A hydraulic cylinder steers a ride-on concrete screed by turning a knuckle about an upright pivot, and two of these arms form the fork that takes its eye. Measured from the pivot's axis, the cylinder's 20 mm pin stands 200 mm to the side, and the knuckle's flat steel side face lies at 50.8 mm. That face is free from 50 mm ahead of the pin's line to 47 mm behind it. The eye is 50.8 mm wide and needs 52 mm between the arms. The cylinder pushes fore and aft with up to 31.4 kN, shared by both arms, while the knuckle swings 30° each way in wet cement; we need 240 arms a year.

Each arm is a cantilever loaded in its own plane, so a flat plate on edge to the load suits it. I cut it by laser from 12.7 mm S355, which welds straight to the knuckle.

The force of 15.7 kN acts 149 mm from the weld, a moment of 2.34 kN m. The root is 78 mm wide, which gives 182 MPa at full push. It runs from 46 mm ahead of the pin's line to 32 mm behind, and so leaves 15 mm at the rear for the weld.

From the root the edges run as tangents to a 52 mm round about the pin, because the moment falls off towards it. That leaves 16 mm of steel round the 20 mm hole, whose wall bears 62 MPa. The hole is drilled and reamed after welding, in line through both arms, so that weld distortion can't tilt the pin.

The part in OpenSCAD (millimetres):

```openscad
// Steering arm. The origin is on the pin's axis, 200 mm from the pivot's; x runs towards the knuckle, and y to the rear.

$fn = 96;

T13 = 12.7;
PIN_D = 20;
KNUCKLE_W = 101.6;
STEER_ARM = 200;
eps = 0.01;

roots = [for (y = [32, -46]) [STEER_ARM - KNUCKLE_W / 2, y]];

module arm() {
    difference() {
        linear_extrude(T13)
            hull() {
                circle(d = 52);
                polygon([[0, 0], roots[1], roots[0]]);
            }
        translate([0, 0, -eps])
            cylinder(d = PIN_D, h = T13 + 2 * eps);
    }
}

arm();
```
